This panel closes the lowest part of one side of a rolling camera stand, where its cables enter. Take x outward from the stand's centre, y along the side and z up from the floor. Two M4 posts at x 292, y ±170 carry the panel at z 66. The cover above is flush at x 312 and starts at z 72, over a sponge strip squeezed to 4 mm. A 33.5 mm cable sleeve passes through at y 10, z 43. Sockets, a switch and a button, up to 27 mm across, must be reachable at z 44 and y −90, −60, 80 and 110. The neighbouring pods' walls meet the face at y ±270 and close in by 1.7 mm for each millimetre inward. The panel needs an M4 earth point near y 137, and must pass over small floor joints. Hands and shoes touch it. We need 40 a year.

A long, shallow panel with one ledge suits 2 mm 5052-H32 sheet, laser-cut and bent once, with its long slot milled after bending. It is 524 mm long, which leaves 8 mm to the pod at each end of the face, but little more than 1 mm to the line of the pod's wall at the back of the bend, and runs from 5 mm above the floor to z 68, where the strip sits.

The top flange rests on the posts. It is 26 mm deep past the bend, and its ends are cut back by 52 mm so that they follow the pods' walls. Its two 5.5 mm holes leave the M4 screws 1.5 mm of play to line the panel up with the cover.

One slot of 244 × 35 mm serves sleeve, sockets and switches, with 0.75 mm above and below the sleeve. Only 3.5 mm of upright sheet remains over it, but the flange stiffens that strip. Cut before bending, the slot would pull out of shape, as 2 mm sheet with a 2 mm inside radius wants about 6 mm between an opening and the bend. That is why it is milled afterwards. A 5.4 mm hole takes a pressed-in M4 nut for the earth wire. Outline and slot are broken by 0.3 mm, because hands reach in there.

CAD program (build123d, mm):

```python
"""Tether skirt."""

import math
from build123d import *

CLEARANCE = {3: 3.4, 4: 4.5, 5: 5.5, 6: 6.6, 8: 9}
COUNTERBORE = {4: 8, 5: 9.5, 6: 11, 8: 14.5}
CUT_EDGE_BREAK = 0.3  # on sheet, plate and bar that hands meet, where it is too large to tumble
SIDE_FACE = 312
SHEET = 2
SKIRT_LOW = 5
SKIRT_TOP = 68
COVER_HALF = 262
SKIRT_FLANGE, SKIRT_POSTS = 26, [(292, -170), (292, 170)]
TETHER_AT = (10, 43)
TETHER_SLOT = (244, 35)
SKIRT_EARTH = (292, 137)
CLINCH_HOLE = 5.4
CUT, CENTRE = Mode.SUBTRACT, [(0, 0)]


def both_sides(half):
    """An outline from its half at +x."""
    return half + [(-x, *rest) for x, *rest in reversed(half)]


def outline(corners, plane=Plane.XY):
    """A sketch through corners (x, y), or (x, y, radius) where they are round."""
    with BuildSketch(plane) as sketch:
        points = [c[:2] for c in corners]
        clockwise = sum(a[0] * b[1] - a[1] * b[0] for a, b in zip(points, points[1:] + points[:1])) < 0
        Polygon(*(points[::-1] if clockwise else points), align=None)
        for x, y, radius in (c for c in corners if len(c) > 2 and c[2]):
            fillet(sketch.vertices().sort_by_distance((x, y, 0))[0], radius)
    return sketch.sketch


def prism(corners, z0, z1, plane=Plane.XY, mode=Mode.ADD):
    extrude(outline(corners, plane.offset(min(z0, z1))), abs(z1 - z0), dir=plane.z_dir, mode=mode)


def block(x0, x1, y0, y1, z0, z1, radius=0, plane=Plane.XY, mode=Mode.ADD):
    prism([(x0, y0, radius), (x1, y0, radius), (x1, y1, radius), (x0, y1, radius)], z0, z1, plane, mode)


def boss(diameter, z0, z1, at=CENTRE, plane=Plane.XY, mode=Mode.ADD):
    with BuildSketch(plane.offset(min(z0, z1))) as sketch:
        with Locations(*at):
            Circle(diameter / 2)
    extrude(sketch.sketch, abs(z1 - z0), dir=plane.z_dir, mode=mode)


def bore(diameter, z0, z1, at=CENTRE, plane=Plane.XY):
    boss(diameter, z0, z1, at, plane, CUT)


def bent(base, start, end, angle, thickness, radius):
    """The axis of a bend along start-end, whose flange lies to the left, and the flange's plane."""
    a, b = base.from_local_coords(start), base.from_local_coords(end)
    along = (b - a).normalized()
    axis = Axis(a + base.z_dir * (thickness + radius if angle > 0 else -radius), along if angle > 0 else -along)
    spin = Axis((0, 0, 0), axis.direction)
    return axis, Plane(axis.position + (a - axis.position).rotate(spin, abs(angle)), x_dir=along, z_dir=base.z_dir.rotate(spin, abs(angle)))


def flange(base, start, end, angle, corners, thickness, radius=None):
    """Bends a flange on a sheet that lies above base. Its further corners are given along the bend, from the middle, and outward."""
    axis, plane = bent(base, start, end, angle, thickness, radius or thickness)
    edge = [base.from_local_coords((*p, z)) for p, z in ((start, 0), (end, 0), (end, thickness), (start, thickness))]
    revolve(Face(Wire.make_polygon(edge)), axis, abs(angle))
    half = math.dist(start, end) / 2
    plane = Plane(plane.origin + plane.x_dir * half, x_dir=plane.x_dir, z_dir=plane.z_dir)
    prism([(-half, 0), (half, 0), *corners], 0, thickness, plane)
    return plane


def side_skirt_blank():
    face, top = Plane.YZ.offset(SIDE_FACE - SHEET), SKIRT_TOP - 2 * SHEET
    with BuildPart() as skirt:
        prism(both_sides([(COVER_HALF, SKIRT_LOW, 2), (COVER_HALF, top)]), 0, SHEET, face)
        flange(face, (-COVER_HALF, top), (COVER_HALF, top), -90, both_sides([(COVER_HALF - 2 * SKIRT_FLANGE, SKIRT_FLANGE)]), SHEET)
        bore(CLEARANCE[5], top, SKIRT_TOP, SKIRT_POSTS)
        bore(CLINCH_HOLE, top, SKIRT_TOP, [SKIRT_EARTH])
    return skirt.part


def tether_skirt_blank():
    (length, height), z = TETHER_SLOT, TETHER_AT[1]
    with BuildPart() as skirt:
        add(side_skirt_blank())
        block(-length / 2, length / 2, z - height / 2, z + height / 2, SIDE_FACE - SHEET, SIDE_FACE, 10, Plane.YZ, CUT)
    return skirt.part


blank = tether_skirt_blank()
thickness = SHEET

with BuildPart() as sheet:
    add(blank)
    skins = [face for face in sheet.faces() if 2 * face.area / face.outer_wire().length > thickness]
    edges = [edge for face in skins for wire in face.wires() if wire.length > math.pi * COUNTERBORE[8] for edge in wire.edges()]
    chamfer([edge for edge in edges if sum(map(edge.is_same, edges)) == 1], CUT_EDGE_BREAK)

result = sheet.part
```
